A toy robot's red arm has a rounded shoulder with a black cap on its front and top.

Datum: the shoulder's axis, x along it outward from the robot's middle, z up, y rearward, in mm.
- The shoulder begins at x 39.15, 0.3 from the body's flat side, and is nearly round across the axis. Its radius and its centre's z are 17.2 and 1 at x 47; 16.3 and 3.4 at x 55; 14 and 5.7 at x 61.
- The pocket is 0.95 deep and open toward the body. From the front, its edge runs 0.12 outside a curve through (x, z) 39.8, 0.4; 46, 0.2; 52.7, 1.9; 57.9, 6; 59.8, 12; 59.3, 23.
- From above, its rear edge runs 0.12 behind (x, y) 38, −3.6; 50, −3.2; 56.5, −5; 60.5, −11.
- Holes of 2.16 along y at (x, z) 45.5, 6.5 and 53.5, 8 end on flat faces about 3.7 behind the outside.
- The cap must lie nearly flush, keep its colour and stay on. 100,000 a year.

Nearly flush on a double-curved surface means that the cap has to be a true shell of the shoulder's own shape, not a bent sheet. Injection moulding in black ABS gives that, and the colour goes right through.

Its outer face is the shoulder's surface grown by 0.15 mm. The inner face follows the pocket's floor with a gap of 0.04 mm, so the cap is about 1.06 mm thick all over and rests evenly.

Two 2 mm pegs point straight back along y, not square to the curve. That way they enter both holes together and leave the mould in its one pull. Their ends are headed over to 3.4 mm inside the arm, which needs no screw and leaves the face clean.

The model, in FreeCAD:

```python
"""Shoulder patch left."""

import math

import FreeCAD as App
import Part
from FreeCAD import Vector

CORE_TAPER = 0.01  # of the pegs, about 0.6 degrees
SKIN_DRAFT = 2.0  # degrees, where a glossy shell meets its parting
SEAT_GAP = 0.04  # under trim that lies on a shell
PEG_D, STAKE_D, STAKE_HEIGHT = 2.0, 3.4, 0.9  # the pegs, and their staked heads
ARM_X = 39.15
SHOULDER = ((ARM_X, 0, 17, 17, 2, -0.3), (47, 1, 17.2, 17.3, 2, 0), (55, 3.4, 16.3, 16.3, 2.1, 0), (61, 5.7, 14.2, 13.8, 2.2, 0),
            (65, 6.8, 11.2, 10, 2.2, 0), (67.2, 7, 6.5, 5.5, 2.1, 0), (67.9, 7, 2, 1.7, 2, 0.1))
SHOULDER_PATCH = ((39.8, 0.4), (46, 0.2), (52.7, 1.9), (57.9, 6), (59.8, 12), (59.3, 23))
SHOULDER_PATCH_BACK, PATCH_PROUD = ((38, -3.6), (50, -3.2), (56.5, -5), (60.5, -11)), 0.15
PATCH_THICKNESS, SHOULDER_WALL = 1.1, 2.1  # the front wall is thicker, for the patch's pocket
SHOULDER_PEGS = ((45.5, 6.5), (53.5, 8))


def grown(rows, by):
    """A skin that is larger all round, or smaller."""
    low, high, wide, deep = rows[0][0], rows[-1][0], max(r[2] for r in rows), max(r[3] for r in rows)
    return tuple((r[0] + by * (2 * r[0] - low - high) / (high - low), r[1], r[2] * (1 + by / wide), r[3] * (1 + by / deep), *r[4:]) for r in rows)


def eased(rows, pitch=2.5):
    """Rows at even steps, on curves that pass through the given ones and never overshoot them."""
    steps = [math.hypot(b[0] - a[0], max(abs(b[1] - a[1]) + abs(b[2] - a[2]), abs(b[3] - a[3]))) for a, b in zip(rows, rows[1:])]
    rates = [[(v - u) / h for u, v in zip(a, b)] for a, b, h in zip(rows, rows[1:], steps)]
    slopes = [rates[0], *([2 * p * q / (p + q) if p * q > 0 else 0 for p, q in zip(a, b)] for a, b in zip(rates, rates[1:])), rates[-1]]
    out, count = [], max(round(sum(steps) / pitch), 3 * len(steps))
    for i in range(count + 1):
        s, k = i * sum(steps) / count, 0
        while k < len(steps) - 1 and s > steps[k]:
            s, k = s - steps[k], k + 1
        t, h = s / steps[k], steps[k]
        out.append(tuple((1 + 2 * t) * (1 - t) ** 2 * a + t * (1 - t) ** 2 * h * p + t * t * (3 - 2 * t) * b + t * t * (t - 1) * h * q
                         for a, b, p, q in zip(rows[k], rows[k + 1], slopes[k], slopes[k + 1])))
    return out


def lean(row):
    """How much of a row's superellipse lies behind the parting plane, so that its rim has draft."""
    return min((math.tan(math.radians(SKIN_DRAFT)) * row[3] / row[2]) ** (1 / (row[4] - 1)), 0.4)


def spot(row, x):
    """The point of a row at x, in front of the parting plane."""
    z, middle, wide, deep, n, drop = row
    e = lean(row)
    rise = (max(1 - abs((x - middle) / wide) ** n * (1 - e ** n), 0) ** (1 / n) - e) / (1 - e)
    return x, -deep * rise, z - drop * rise


def spline(points, **options):
    """An edge that passes smoothly through points."""
    line = Part.BSplineCurve()
    line.interpolate(Points=points, **options)
    return line.toShape()


def section(row):
    """A row as a spline from rim to rim."""
    e, n = lean(row), row[4]
    rim = (1 - e ** n) ** (1 / n)
    shares = [k / 8 for k in range(-8, 9)]
    turns = [s * math.atan2(rim, e) for s in shares]
    xs = [row[1] + row[2] / rim * math.sin(t) / (abs(math.sin(t)) ** n + math.cos(t) ** n) ** (1 / n) for t in turns]
    return spline([Vector(*spot(row, x)) for x in xs], Parameters=shares)


def skin(rows):
    """The solid behind the front of a skin, to beyond the parting plane y = 0."""
    front = Part.makeLoft([Part.Wire([section(row)]) for row in eased(rows)], False, False, False, 8)
    return front.Faces[0].extrude(Vector(0, 10, 0))


def surface_y(run, x, z):
    """Where the front of a run lies at x and z."""
    rows = eased(run, 0.8)
    k = min(max(sum(spot(row, x)[2] <= z for row in rows), 1), len(rows) - 1)
    a, b = spot(rows[k - 1], x), spot(rows[k], x)
    return a[1] + (b[1] - a[1]) * (z - a[2]) / (b[2] - a[2])


def lifted(run, x, z, lift):
    """The point at x and z that stands a lift off the front of a run."""
    y = surface_y(run, x, z)
    slope = math.hypot(1, surface_y(run, x + 0.5, z) - surface_y(run, x - 0.5, z), (surface_y(run, x, z + 1) - surface_y(run, x, z - 1)) / 2)
    return Vector(x, y - lift * slope / math.hypot(1, slope / 4), z)


def swapped(shape):
    """A skin whose rows run along X."""
    return shape.mirror(Vector(0, 0, 0), Vector(1, 0, -1))


def peg(x, z, y0, seat):
    """A peg from y0 through its seat, with its staked head."""
    r, along = PEG_D / 2 - CORE_TAPER * (seat - y0), Vector(0, 1, 0)
    shank = Part.makeCone(PEG_D / 2, r, seat - y0, Vector(x, y0, z), along)
    head = Part.makeCylinder(STAKE_D / 2, STAKE_HEIGHT, Vector(x, seat, z), along)
    return shank.fuse(head)


def peg_seats(run, pegs, inward):
    """Each peg's x and z, the y of the shell's outside there, and the y of the flat seat of its head."""
    return [(x, z, surface_y(run, x, z), round(max(lifted(run, x + dx, z + dz, -inward).y for dx, dz in ((2, 0), (-2, 0), (0, 2), (0, -2))), 1)) for x, z in pegs]


SHOULDER_SEATS = [(x, z, y, seat) for z, x, y, seat in peg_seats(SHOULDER, [p[::-1] for p in SHOULDER_PEGS], SHOULDER_WALL + 0.5)]


def ahead_of_shoulder_seam():
    """All that lies in front of the shoulder patch's rear edge."""
    back = [Vector(x, y, -5) for x, y in SHOULDER_PATCH_BACK]
    sides = Part.makePolygon([back[-1], Vector(61, -30, -5), Vector(38, -30, -5), back[0]])
    return Part.Face(Part.Wire([spline(back), *sides.Edges])).extrude(Vector(0, 0, 45))


def shoulder_field():
    """The outline of the shoulder patch from the front and from above."""
    edge = [Vector(x, 0, z) for x, z in SHOULDER_PATCH]
    outline = spline(edge, Parameters=[float(k) for k in range(len(edge))])
    sides = Part.makePolygon([edge[-1], Vector(edge[0].x, 0, 23), edge[0]])
    prism = Part.Face(Part.Wire([outline, *sides.Edges])).extrude(Vector(0, -60, 0))
    return prism.common(ahead_of_shoulder_seam())


def shoulder_floor(more=0):
    """The floor of the shoulder patch's pocket."""
    rows = grown(SHOULDER, PATCH_PROUD - PATCH_THICKNESS + more)
    return swapped(skin(((ARM_X - 2, -0.3, *rows[0][2:]), *rows)))


def make_shoulder_patch_left():
    """An insert that stands slightly proud of its pocket."""
    patch = shoulder_field().common(swapped(skin(grown(SHOULDER, PATCH_PROUD))))
    patch = patch.cut(shoulder_floor(SEAT_GAP))
    pegs = [peg(x, z, y + PATCH_THICKNESS / 2 - PATCH_PROUD, seat) for x, z, y, seat in SHOULDER_SEATS]
    return patch.multiFuse(pegs).removeSplitter()


result = make_shoulder_patch_left()
Part.show(result)
```
